- Shuts the opening through which a greenhouse robot's fuses and plugs are reached, and carries its touch screen.
- Datum: the screen's centre on the hood's flat rear face; y runs down.
- The opening spans x ±85 mm, y -30 to 62.
- The flat face is about 208 mm wide at y -52 and 308 at y 94, with rounded edges.
- Four M4 nuts in the hood at (±109.5, 14) and (±55, 73). Their heads are 9 mm across and stand 1 mm proud.
- A 1.5 mm foam gasket lies round the opening.
- Screen: 206 x 118 x 14 mm, 330 g, with four M4 threads in its back at x ±37.5, y -22.5 and 52.5.
- The screen's lead goes into the hood through a grommet at (-122, 70), 24 mm across, which the cover must clear.
- Must open without taking the screen off. Drips.
- 20 a year.

The cover can stay flat, since the hood's face is flat and the screen weighs only 330 g. I cut it from 2 mm 5052, tumble it and powder coat it.

It is 235 mm wide and 121 high, with its upper corners cut to follow the tapering face. That leaves at least 10 mm of rim on the gasket round the opening, or 6 beside the two lower nut heads. The cover comes to rest on the four nut heads, so the foam is always squeezed from 1.5 to 1 mm, however hard someone tightens the screws.

All four cover screws lie outside the screen's outline, and the screen is screwed on from behind. Cover and screen therefore come away together. The screen overhangs the top edge by 19 mm, where there is no room for a screw. The seal there depends on the sheet's stiffness, which is the first place to look if water gets in.

CAD program (FreeCAD, mm):

```python
"""Service cover. Carries the display, and shuts the opening through which the fuses and plugs are reached.

x and y are the brief's. z is 0 at the cover's back, 1 mm off the hood's face, and runs toward the display.
"""

import math
import FreeCAD as App
import Part
from FreeCAD import Vector

VESA = 75
VESA_DROP = 15
SERVICE_SCREWS = [(s * x, y) for x, y in ((109.5, 14), (55, 73)) for s in (-1, 1)]
COVER = [(99, -40, 6), (117.5, 8, 10), (117.5, 22, 10), (90, 81, 8)]
COVER_T = 2
CLEAR = {2: 2.4, 2.5: 2.9, 3: 3.4, 4: 4.5, 5: 5.5, 6: 6.6, 8: 9}


def outline(points):
    """A face through corners (x, y, r), each rounded to its radius r."""
    runs = []
    for k, (x, y, r) in enumerate(points):
        at = Vector(x, y, 0)
        before, after = points[k - 1], points[(k + 1) % len(points)]
        u = (Vector(before[0], before[1], 0) - at).normalize()
        v = (Vector(after[0], after[1], 0) - at).normalize()
        half = u.getAngle(v) / 2
        middle = (u + v).normalize()
        runs.append([at + u * (r / math.tan(half)), at + middle * (r / math.sin(half) - r), at + v * (r / math.tan(half))])
    edges = []
    for run, following in zip(runs, runs[1:] + runs[:1]):
        edges.append(Part.Arc(*run).toShape())
        edges.append(Part.LineSegment(run[-1], following[0]).toShape())
    return Part.Face(Part.Wire(edges))


def both_sides(half):
    """A whole outline from its +x half."""
    return half + [(-p[0], *p[1:]) for p in half[::-1] if p[0]]


VESA_HOLES = [(u * VESA / 2, VESA_DROP + v * VESA / 2) for u in (-1, 1) for v in (-1, 1)]  # VESA 75

panel = outline(both_sides(COVER)).extrude(Vector(0, 0, COVER_T))
holes = [Part.makeCylinder(CLEAR[4] / 2, COVER_T + 2, Vector(x, y, -1)) for x, y in SERVICE_SCREWS + VESA_HOLES]

result = panel.cut(holes)
Part.show(result)
```
